- One layer of a stepper motor's fixed core, 54 mm long in all; 10.7 million layers a year.
- Rotor inside it: 35.84 mm across, 50 teeth at 7.2°, with a finished air gap of 0.08 mm.
- Two phases must step the rotor by 1.8°. Each phase has four coils of 20 turns in 0.6 mm wire, wound in place from the bore side.
- Flux alternates at up to 500 Hz.
- From the motor axis: four M3 clamping screws pass through on a 51 × 32.5 mm rectangle; M5 mounting screws pass outside on a 47.14 mm square.
- End caps are 56.7 mm square and must stand slightly proud of the core.
- Layers must hold together for handling before the caps clamp them.

Eight coils need eight poles. At 45° they stand 6.25 rotor pitches apart, so successive phases pull the rotor on by a quarter pitch, 1.8°. Each pole carries six teeth at 7.2°. Tooth gaps are 1.38 mm wide at the honed bore and narrow by 15° a side, which leaves tips of about 0.9 mm on broader roots; only the tips saturate.

Poles are 6.4 mm wide and the yoke 3.2 mm, because each pole's flux divides into two arms. Openings of 1.9 mm between pole tips admit the winding needle.

The sheet is 0.5 mm M400-50A, stamped in a progressive die. Eight half-sheared pegs, 1.52 mm in 1.5 mm pits and 0.3 mm high, lock each layer to the next. They sit behind the poles, where the steel is broadest. The outline is 56.4 mm square with 9.3 mm corner reliefs for the M5 screws. The bore is punched at 35.9 mm and honed to 36 H6 once stacked, which removes stacking error. Punched at 36 mm, it would leave the hone nothing to cut; 35.9 mm gives it 0.05 mm of stock a side. The end layer, a part of its own, is honed in the same pass, so its designer is asked for the same 35.9 mm bore.

CAD program (FreeCAD, mm):

```python
"""Stator lamination."""

import FreeCAD as App
import Part
from FreeCAD import Vector
from math import cos, radians, sin, tan

FRAME = 56.4
RELIEF, RELIEF_R, LOBE_R = 9.3, 4.5, 2  # the corner reliefs clear the mounting screws
SHEET = 0.5
TIE_X = 51
TIE_Y = 32.5
TIE_CLEAR = 3.4
BORE, HONE_STOCK = 36, 0.05  # as honed in the stack; the stock, a side, that the punched bore leaves for it
POLES, POLE_TEETH, ROTOR_TEETH = 8, 6, 50
POLE_W, YOKE_IN, SHOE_BACK = 6.4, 25, 20  # the last two from the axis, to the flats of the slots
SLOT_R, SLOT_MOUTH = 0.5, 1.9
TOOTH_GAP, TOOTH_FLANK, ROOT_R = 1.38, 15, 0.6  # the teeth widen toward their roots, so that only their tips saturate
PEG_D, PEG_TIGHT, PEG_H = 1.5, 0.02, 0.3  # half-sheared interlocks; the last sheet of a stack, a part of its own, is pierced there instead
STATOR_PEG_R = 25.5
POLE_PITCH, TOOTH_PITCH = 360 / POLES, 360 / ROTOR_TEETH
ORIGIN, Z_AXIS = Vector(0, 0, 0), Vector(0, 0, 1)


def turned(x, y, angle):
    """The point (x, y) turned about the motor's axis."""
    a = radians(angle)
    return x * cos(a) - y * sin(a), x * sin(a) + y * cos(a)


TIE_HOLES = [Vector(x, y, 0) for x in (-TIE_X / 2, TIE_X / 2) for y in (-TIE_Y / 2, TIE_Y / 2)]
STATOR_PEG_PLACES = [Vector(*turned(STATOR_PEG_R, 0, p * POLE_PITCH), 0) for p in range(POLES)]
STATOR_GAP_ANGLES = [p * POLE_PITCH + (k - POLE_TEETH / 2) * TOOTH_PITCH for p in range(POLES) for k in range(1, POLE_TEETH)]


def prism(corners):
    """A polygon through the thickness of the sheet."""
    points = [Vector(x, y, 0) for x, y in corners]
    return Part.Face(Part.makePolygon(points + points[:1])).extrude(Vector(0, 0, SHEET))


def upright_edges(shape):
    return [e for e in shape.Edges if e.BoundBox.ZLength > SHEET / 2]


def frame_blank():
    """The square with its four corner reliefs."""
    blank = Part.makeBox(FRAME, FRAME, SHEET, Vector(-FRAME / 2, -FRAME / 2, 0))
    relief = Part.makeBox(2 * RELIEF, 2 * RELIEF, SHEET, Vector(-RELIEF, -RELIEF, 0))
    relief = relief.makeFillet(RELIEF_R, upright_edges(relief))
    blank = blank.cut([relief.translated(Vector(x, y, 0)) for x in (-FRAME / 2, FRAME / 2) for y in (-FRAME / 2, FRAME / 2)])
    lobes = [e for e in upright_edges(blank) if max(abs(e.CenterOfMass.x), abs(e.CenterOfMass.y)) > FRAME / 2 - 0.1]
    return blank.makeFillet(LOBE_R, lobes)


def slot_corners():
    """The five corners of a winding slot that lies along +X between two poles."""
    half = radians(POLE_PITCH / 2)
    flank, back = POLE_W / 2, YOKE_IN
    neck = (SHOE_BACK - flank * sin(half)) / cos(half)
    lower = [turned(along, flank, -POLE_PITCH / 2) for along in (neck, back)]
    return [*lower, (back / cos(half), 0), *[(x, -y) for x, y in reversed(lower)]]


def winding_slot():
    slot = prism(slot_corners())
    return slot.makeFillet(SLOT_R, upright_edges(slot))


def gap_corners(beyond):
    """The vee between two teeth, which points along +X from their tips, and begins so far beyond them."""
    slope = tan(radians(TOOTH_FLANK))
    half = TOOTH_GAP / 2 + beyond * slope
    return [(-beyond, -half), (TOOTH_GAP / 2 / slope, 0), (-beyond, half)]


def tooth_gap():
    gap = prism(gap_corners(SHEET))
    root = max(upright_edges(gap), key=lambda e: e.CenterOfMass.x)
    return gap.makeFillet(ROOT_R, [root])


def stator_blank():
    slot = winding_slot()
    mouth = Part.makeBox(POLE_W, SLOT_MOUTH, SHEET, Vector(BORE / 2 - POLE_W / 2, -SLOT_MOUTH / 2, 0))
    gap = tooth_gap().translated(Vector(BORE / 2, 0, 0))
    slot_angles = [(p + 0.5) * POLE_PITCH for p in range(POLES)]

    blank = frame_blank().cut(Part.makeCylinder(BORE / 2 - HONE_STOCK, SHEET))
    blank = blank.cut([slot.rotated(ORIGIN, Z_AXIS, angle) for angle in slot_angles])
    blank = blank.cut([mouth.rotated(ORIGIN, Z_AXIS, angle) for angle in slot_angles])
    blank = blank.cut([gap.rotated(ORIGIN, Z_AXIS, angle) for angle in STATOR_GAP_ANGLES])
    return blank.cut([Part.makeCylinder(TIE_CLEAR / 2, SHEET, place) for place in TIE_HOLES])


places = STATOR_PEG_PLACES
pierced = False

sheet = stator_blank()
sheet = sheet.cut([Part.makeCylinder(PEG_D / 2, SHEET if pierced else PEG_H, place) for place in places])
if not pierced:
    sheet = sheet.fuse([Part.makeCylinder((PEG_D + PEG_TIGHT) / 2, PEG_H, place + Vector(0, 0, SHEET)) for place in places])

result = sheet.removeSplitter()
Part.show(result)
```
